- Two thick battery leads rise through a port in a drone's lower hub plate to terminals on a circuit board. This part, with a loose bar, must take any pull before the terminals feel it.
- Datum: port axis and the plate's underside; x points outward.
- Leads: 5 mm over soft insulation, parallel to the port axis, at x = 0 and 7 mm either side.
- Plate: 1.5 mm thick, port 26 mm across, M3 clearance holes at x = 4.25, 17.5 either side.
- Bar: 24 wide and 10 high, closing from the inner side on the plane x = 0. It has matching half grooves and an M3 thread at its middle, 5 below the plate.
- The leads must come free without taking this part off the plate.
- Live conductors; vibration. 80 a year.

The leads must be gripped hard without their insulation being cut, so I choose acetal: smooth, insulating and easy to mill. Two half grooves of 4.7 mm face the bar. The bar closes solid on the clamp, so each 5 mm lead is always squeezed by 0.3 mm, however hard the screw is turned. A 5 mm lead is too wide for the groove, though: it would land on sharp edges with the bar still 1.7 mm open, and closing the bar could nip or cut the insulation. So the grooves' edges are rounded, by 1 mm along the joint, where the lead lands, and by 0.5 mm at both ends. The bar's designer is asked to round the bar's grooves by the same amounts, as its sharp edges would cut just as well. Between two rounded halves the lead lands on smooth shoulders, with the bar only 0.85 mm open.

The body is 8.5 mm deep, 43.5 long and 10 high, with round ends. Its two M3 threads run right through and take the screws that come down through the plate. They lie outside the port and clear of the bar.

A separate 3.3 mm cross hole between the grooves takes the bar's screw from outside, so the bar can come off while the clamp stays. About 3 mm of acetal remains between that hole and each groove, and just over 2 mm at the rounded joint. Outline, grooves and threads are cut in one clamping, with the rounding along the joint and at one end. The clamp is then turned over to round the other end; only the cross hole needs a jig. At each end the rounding runs on round the whole outline, in one pass of the cutter.

The model, in OpenSCAD:

```openscad
// Lead clamp. Hangs under the lower plate at z = 0; the port's axis is z, and x points outward.

$fn = 96;
eps = 0.01;

CLEAR_3 = 3.3;
PACK_PAD_GAP = 14;
LEAD_GRIP_D = 4.7;
LEAD_GRIP_EDGE = [1, 0.5];  // rounding along the joint, where the lead lands, and round both ends
LEAD_CLAMP_T = 8.5;
LEAD_CLAMP_H = 10;
LEAD_CLAMP_SCREW_Y = 17.5;
LEAD_CLAMP_SCREW_D = 3;

PACK_POLES = [PACK_PAD_GAP / 2, -PACK_PAD_GAP / 2];  // plus and minus, across each port
LEAD_CLAMP_SCREWS = [for (s = [1, -1]) [LEAD_CLAMP_T / 2, s * LEAD_CLAMP_SCREW_Y]];

function arc(centre, r, from, to, steps = $fn / 4) =
    [for (i = [0 : steps])
        let (a = from + (to - from) * i / steps)
        centre + r * [cos(a), sin(a)]];

// One lead's groove in the joint face, with its rounded lips, from +y to -y.
function grip(y, inset) =
    let (
        lip = LEAD_GRIP_EDGE[0],
        reach = LEAD_GRIP_D / 2 + lip,
        a = asin(lip / reach),
        dy = reach * cos(a)
    )
    concat(
        arc([lip, y + dy], lip - inset, 180, 270 - a),
        arc([0, y], LEAD_GRIP_D / 2 + inset, 90 - a, a - 90),
        arc([lip, y - dy], lip - inset, 90 + a, 180)
    );

// The clamp's outline, drawn in by inset.
function plan(inset) = concat(
    arc(LEAD_CLAMP_SCREWS[0], LEAD_CLAMP_T / 2 - inset, 0, 180, $fn / 2),
    grip(PACK_POLES[0], inset),
    grip(PACK_POLES[1], inset),
    arc(LEAD_CLAMP_SCREWS[1], LEAD_CLAMP_T / 2 - inset, 180, 360, $fn / 2)
);

// The solid clamp, rounded round both ends.
module body() {
    r = LEAD_GRIP_EDGE[1];
    step = 7.5;
    levels = concat(  // [inset, z]
        [for (a = [0 : step : 90]) [r * (1 - sin(a)), -LEAD_CLAMP_H + r * (1 - cos(a))]],
        [for (a = [90 : -step : 0]) [r * (1 - sin(a)), -r * (1 - cos(a))]]
    );
    n = len(plan(0));
    last = len(levels) - 1;

    polyhedron(
        points = [for (l = levels) for (p = plan(l[0])) [p[0], p[1], l[1]]],
        faces = concat(
            [[for (i = [0 : n - 1]) i]],
            [[for (i = [n - 1 : -1 : 0]) last * n + i]],
            [for (k = [0 : last - 1]) for (i = [0 : n - 1])
                [k * n + i, (k + 1) * n + i, (k + 1) * n + (i + 1) % n]],
            [for (k = [0 : last - 1]) for (i = [0 : n - 1])
                [k * n + i, (k + 1) * n + (i + 1) % n, k * n + (i + 1) % n]]
        ),
        convexity = 6
    );
}

difference() {
    body();

    for (p = LEAD_CLAMP_SCREWS)
        translate([p[0], p[1], -LEAD_CLAMP_H - eps])
            cylinder(d = LEAD_CLAMP_SCREW_D, h = LEAD_CLAMP_H + 2 * eps);

    translate([-eps, 0, -LEAD_CLAMP_H / 2])
        rotate([0, 90, 0])
            cylinder(d = CLEAR_3, h = LEAD_CLAMP_T + 2 * eps);
}
```
